This finger extends a gripper jaw straight ahead. Its inner face lies on the jaw's end face, 11 deep and 15.8 high, and continues in the same plane as the gripping face.

From the jaw's rear edge, two 8-32 threads sit 5.5 ahead, 8.9 apart in height, and 2.03 mm holes for dowels sit 2 and 9 ahead on the centre line. We can ream nothing smaller than 2 mm.

The tip ends 75 to 95 mm ahead. The gripped part carries a stub 11 high at mid-height, so the finger must bear above and below it and overlap it by 8. The grip pushes outward with up to 80 N, and 60 N in normal use, at every cycle for years. There are 14 mm free on the outside, screw heads included. Mass at most 30 g, 500 a year.

A flat bar does this job: 88.9 long, 19.05 high and 4.76 thick, milled and anodised. Steel of that size would weigh close to 60 g, so it is aluminium.

The weakest place is the row of screw holes, not the blade. Two 4.4 mm holes leave 10.25 mm of height, and 80 N acts 79 mm away: 80 × 79 / (10.25 × 4.76² / 6) = 163 MPa. In normal use 60 N brings 122 MPa at every grip, so I take 7075-T6 for its fatigue strength.

The tip has a notch 12.7 high and 9.4 deep with 2 mm corner radii. It leaves a prong above and below the stub. The tip's outer edge is chamfered 2.4 mm.

Two 2 mm dowels are pressed 3 mm deep from the jaw's side, with 1.6 mm holes through behind them. The rear one leaves 1 mm of wall to the end, the thinnest metal in the part.

The part in FreeCAD (millimetres):

```python
"""Straight finger. X = 0 lies on the jaw."""

import FreeCAD as App
import Part
from FreeCAD import Vector
from math import radians, tan

UNC_8_CLEAR = 4.4
DRILL_POINT = 140
LEAD_IN = 0.3
BODY_L = 26.2
CHANNEL_L = 11
FLOOR = BODY_L - CHANNEL_L
JAW_Z = FLOOR + CHANNEL_L / 2
FINGER_PITCH = 8.9
DOWEL_D = 2
DOWEL_PITCH, DOWEL_VENT, DOWEL_PILOT, DOWEL_LEAD = 7, 1.6, 1.8, 0.15
DOWEL_SEAT, DOWEL_SEAT_DRILL = 3, 3.6  # H7 in the finger, closed 0.01 by the anodising: the dowel presses in 0.002 to 0.018 tight
FINGER_L, FINGER_H, BLADE_T = 88.9, 19.05, 4.76
FORK_W, FORK_DEEP, FORK_R, TIP_CHAMFER = 12.7, 9.4, 2, 2.4
HOLES_Z = JAW_Z - FLOOR


def turned(profile):
    """A solid of revolution about Z from (diameter, z) corners."""
    points = [Vector(d / 2, 0, z) for d, z in profile]
    face = Part.Face(Part.makePolygon(points + points[:1]))
    return face.revolve(Vector(0, 0, 0), Vector(0, 0, 1), 360)


def point(d):
    """Length of a drill's point."""
    return d / 2 / tan(radians(DRILL_POINT / 2))


def reamed(d, depth, pilot, drill_depth, lead=LEAD_IN):
    """The room of a blind dowel hole with its lead-in."""
    return turned([(0, 0), (d + 2 * lead, 0), (d, -lead), (d, -depth), (pilot, -depth), (pilot, -drill_depth), (0, -drill_depth - point(pilot))])


def facing(origin, normal):
    return App.Placement(origin, App.Rotation(Vector(0, 0, 1), normal))


def finger_cuts():
    """The fork and the holes, seen along X."""
    fork = Part.makeBox(2 * BLADE_T, FORK_W, 2 * FORK_DEEP, Vector(-BLADE_T, -FORK_W / 2, FINGER_L - FORK_DEEP))
    corners = [e for e in fork.Edges if abs(e.CenterOfMass.x) < 1e-6]
    cuts = [fork.makeFillet(FORK_R, corners)]
    for side in (1, -1):
        screw = Vector(-BLADE_T, side * FINGER_PITCH / 2, HOLES_Z)
        cuts.append(Part.makeCylinder(UNC_8_CLEAR / 2, 2 * BLADE_T, screw, Vector(1, 0, 0)))
        vent = Vector(-BLADE_T, 0, HOLES_Z + side * DOWEL_PITCH / 2)
        cuts.append(Part.makeCylinder(DOWEL_VENT / 2, 2 * BLADE_T, vent, Vector(1, 0, 0)))
    return cuts


def dowel_seats():
    """The dowel holes of a finger are reamed part of the way, from the jaw's side."""
    seat = reamed(DOWEL_D, DOWEL_SEAT, DOWEL_PILOT, DOWEL_SEAT_DRILL, DOWEL_LEAD)
    places = [facing(Vector(0, 0, HOLES_Z + side * DOWEL_PITCH / 2), Vector(-1, 0, 0)) for side in (1, -1)]
    return [seat.transformed(place.toMatrix()) for place in places]


profile = [(0, 0), (BLADE_T, 0), (BLADE_T, FINGER_L - TIP_CHAMFER), (BLADE_T - TIP_CHAMFER, FINGER_L), (0, FINGER_L), (0, 0)]
outline = Part.makePolygon([Vector(x, -FINGER_H / 2, z) for x, z in profile])
finger = Part.Face(outline).extrude(Vector(0, FINGER_H, 0))
finger = finger.cut(finger_cuts())
finger = finger.cut(dowel_seats())

result = finger
Part.show(result)
```
